Left flank of a cat toy car. Datum: axle and middle plane; x forward, z up, y outward, mm.

- Shells: stadium opening 51.6 × 25.2 at x 18, z 4. Behind their wall is room for a rim 0.8 wider, y 17.35 to 18.55, backed by ribs.
- Gear cover: face at y 17; 6 mm bearing nose on the axle to y 21; 3.1 mm round caps at x 8 and 16.4 to y 18.6; the front one must hold the panel during assembly.
- Wheel: skirt 11.6 inside, from y 21.2. Keep hair out.
- Soft pad: 17 × 12.6 at x 31.3, z 4. Its rear end, as far as x 29.3, and a 3 × 1.6 plunger (x 32.5) pass through; its inner flange has three 1.4 holes, at x 21, z 4 and at x 27, z -3.8 and 11.8.
- USB-C socket: 3.26 × 8.94 at x 36, z 4; plug body 6.5 × 12.35.
- Circuit board: upright, 1 thick, 16 high, rear face at x 33.4, middle at z 4, carried by the panel.

Bites push inward with 25 N. Yearly need: 200,000.

A bite has to end in the shells, not in the board. So the panel has a flange all round, 0.8 mm wide and 1 thick, that bears on the ribs behind it. The face is 1.6 mm thick. It is moulded in ABS.

A hexagon socket, 3.06 mm across flats, grips the 3.1 mm cap on six lines, so the panel stays on the gear cover while the car is built. Round the axle a collar 9.6 mm across reaches 0.85 mm into the wheel's skirt with 1 mm of air, a labyrinth for hair.

The pad lies in a smooth recess 19 × 14.6 mm, large enough for a plug body with round ends. The socket's opening is 0.1 mm larger all round. Three pegs behind the panel take the pad's flange, and two slotted guides, 4 mm deep, hold the board for gluing. Slanted grooves, 0.3 mm deep, cover most of the rest.

CAD program (CadQuery, mm):

```python
"""Left panel. The origin lies on the axle in the middle plane; x points forward, y down and z outward."""

from math import cos, radians, sin, tan
import cadquery as cq

wall, rib_t, draft = 1.6, 1.0, 0.5
gap = 0.1  # clearance to the neighbouring parts
seam_z = 22
side_y = 20.25
panel_x, panel_l, panel_h = 18, 51.4, 25
flange_w = 0.8
flange_y = 17.5
lead_in = 0.3
socket_boss_d = 5.4
socket_grip = 0.04
groove_pitch, groove_w, groove_h, groove_angle, panel_border = 1.85, 0.7, 0.3, 56, 0.9
collar_in, collar_out, collar_h = 7.4, 9.6, 1.8  # hair guard under the hub's skirt
lug_t = 1.2
axle_z = 18
module = 0.4
stages = [(9, 30), (10, 32), (10, 30)]  # pinion and wheel, from the motor on: 32 to 1
second_span, third_span = (module * (pinion + wheel) / 2 for pinion, wheel in stages[1:])
first_pin = (third_span + second_span, 0)
cover_out = 17
thrust_d = 3.1
journal_d = 6
pocket_t = 0.9
board_t = 1
side_board_x = 33.4
side_board_h = 16
guide_l, guide_lap = 4, 0.7
pad_x = 31.3
pad_l = 17
pad_h = 12.6
pad_y = side_y - groove_h
pad_border = 1
usb_w = 8.94
usb_h = 3.26
usb_x = side_board_x + board_t + usb_h / 2
plunger_w, plunger_h, plunger_play, flap_root = 1.6, 3, 0.25, -1.8
plunger_x, anchor_end = side_board_x - plunger_w / 2 - gap, flap_root - 2 * gap
anchor_w = 3.6
peg_d = 1.4
peg_angles = (105, 180, 255)


def post(at, d, end, root, slope=draft):
    """A round boss or hole along z, d across at its end and wider by the draft at its root."""
    h = abs(root - end)
    cone = cq.Solid.makeCone(
        d / 2, d / 2 + h * tan(radians(slope)), h, cq.Vector(*at, end), cq.Vector(0, 0, root - end)
    )
    return cq.Workplane(obj=cone)


def rib(xs, ys, end, root, slope=draft):
    """A rib or pocket along z that spans xs and ys at its end."""
    length, width = abs(xs[1] - xs[0]), abs(ys[1] - ys[0])
    more = abs(root - end) * tan(radians(slope))
    return (
        cq.Workplane(origin=(sum(xs) / 2, sum(ys) / 2, end))
        .rect(length, width)
        .workplane(offset=root - end)
        .rect(length + 2 * more, width + 2 * more)
        .loft(ruled=True)
    )


def about(middle, size):
    return middle - size / 2, middle + size / 2


def polar(r, angle):
    return r * cos(radians(angle)), r * sin(radians(angle))


line, back = axle_z - seam_z, side_y - wall
middle = (panel_x, line)

panel = cq.Workplane(origin=(*middle, flange_y)).slot2D(panel_l, panel_h).extrude(side_y - flange_y)

# Flange that lies behind the shells' wall
flange = (
    cq.Workplane(origin=(*middle, flange_y))
    .slot2D(panel_l + 2 * flange_w, panel_h + 2 * flange_w)
    .extrude(rib_t)
    .faces(">Z")
    .edges()
    .chamfer(lead_in)
)
hollow = (
    cq.Workplane(origin=(*middle, flange_y))
    .slot2D(panel_l - 2 * lug_t, panel_h - 2 * lug_t)
    .extrude(back - flange_y)
)
panel = panel.union(flange).cut(hollow)

surround = (
    cq.Workplane(origin=(pad_x, line, pad_y))
    .slot2D(pad_l + 2 * pad_border, pad_h + 2 * pad_border)
    .extrude(groove_h)
)
grooved = (
    cq.Workplane(origin=(*middle, pad_y))
    .slot2D(panel_l - 2 * panel_border, panel_h - 2 * panel_border)
    .extrude(groove_h)
)
grooves = (
    cq.Workplane(origin=(*middle, pad_y))
    .transformed(rotate=(0, 0, -groove_angle))
    .rarray(1, groove_pitch, 1, 25)
    .rect(panel_l, groove_w)
    .extrude(groove_h)
    .intersect(grooved)
    .cut(cq.Workplane(origin=(0, 0, pad_y)).circle(collar_out / 2 + panel_border).extrude(groove_h))
    .cut(surround)
)
panel = panel.cut(grooves.solids().filter(lambda groove: groove.Volume() > 0.8 * groove_h))

# Collar under the hub's skirt, and the seat on the gear cover's journal
collar = cq.Workplane(origin=(0, 0, side_y)).circle(collar_out / 2).circle(collar_in / 2).extrude(collar_h)
seat_r = journal_d / 2 + gap
seat = (
    cq.Workplane("XZ")
    .polyline([
        (0, flange_y),
        (seat_r + 0.3, flange_y),
        (seat_r + 0.3, back),
        (seat_r, back + 0.3),
        (seat_r, side_y),
        (0, side_y),
    ])
    .close()
    .revolve(360, (0, 0, 0), (0, 1, 0))
)
panel = panel.union(collar).cut(seat)

# Hexagon socket whose flats grip the cover's round front cap, so that the panel goes in with the drive unit
socket = (
    cq.Workplane(origin=(*first_pin, cover_out + gap))
    .polygon(6, (thrust_d - socket_grip) / cos(radians(30)))
    .extrude(back - cover_out - gap)
)
panel = (
    panel.union(post(first_pin, socket_boss_d, cover_out + gap, back))
    .cut(socket)
    .cut(post(first_pin, thrust_d - 2 * gap, cover_out + gap + lead_in, cover_out, slope=45))
)

# The pad's seat is wide enough for the body of a USB Type-C plug, 12.35 x 6.5
panel = panel.cut(surround)

# Openings that the charging socket, the pad's plunger and its rear end fill
usb_opening = (
    cq.Workplane(origin=(usb_x, line, pad_y - wall))
    .rect(usb_h + 2 * gap, usb_w + 2 * gap)
    .extrude(wall)
    .edges("|Z")
    .fillet(1)
)
plunger_opening = (
    cq.Workplane(origin=(plunger_x, line, pad_y - wall))
    .slot2D(plunger_h + 2 * plunger_play, plunger_w + 2 * plunger_play, 90)
    .extrude(wall)
)
arc_x, arc_r = -(pad_l - pad_h) / 2, pad_h / 2 + gap
anchor_opening = (
    cq.Workplane(origin=(pad_x, line, pad_y - wall))
    .moveTo(anchor_end + gap, arc_r)
    .lineTo(arc_x, arc_r)
    .threePointArc((arc_x - arc_r, 0), (arc_x, -arc_r))
    .lineTo(anchor_end + gap, -arc_r)
    .close()
    .extrude(wall)
)
panel = panel.cut(usb_opening).cut(plunger_opening).cut(anchor_opening)

# Pegs through the pad's flange
for angle in peg_angles:
    x, y = polar((pad_h + anchor_w) / 2, angle)
    peg = post((pad_x + arc_x + x, line + y), peg_d, flange_y, back)
    panel = panel.union(peg.faces("<Z").edges().chamfer(lead_in))

# Two guides in which the side board is glued
slot_xs, slot_ys = about(side_board_x + board_t / 2, board_t + gap), about(line, side_board_h + gap)
mouth = back - guide_l
board_slot = rib(slot_xs, slot_ys, back, mouth)
board_lead_in = rib(slot_xs, slot_ys, mouth + 2 * lead_in, mouth, slope=30)
for side, edge in zip((-1, 1), slot_ys):
    guide = rib(
        (slot_xs[0] - pocket_t, slot_xs[1] + pocket_t),
        (edge - side * guide_lap, edge + side * pocket_t),
        mouth,
        back,
    )
    panel = panel.union(guide.cut(board_slot).cut(board_lead_in))

result = panel
```
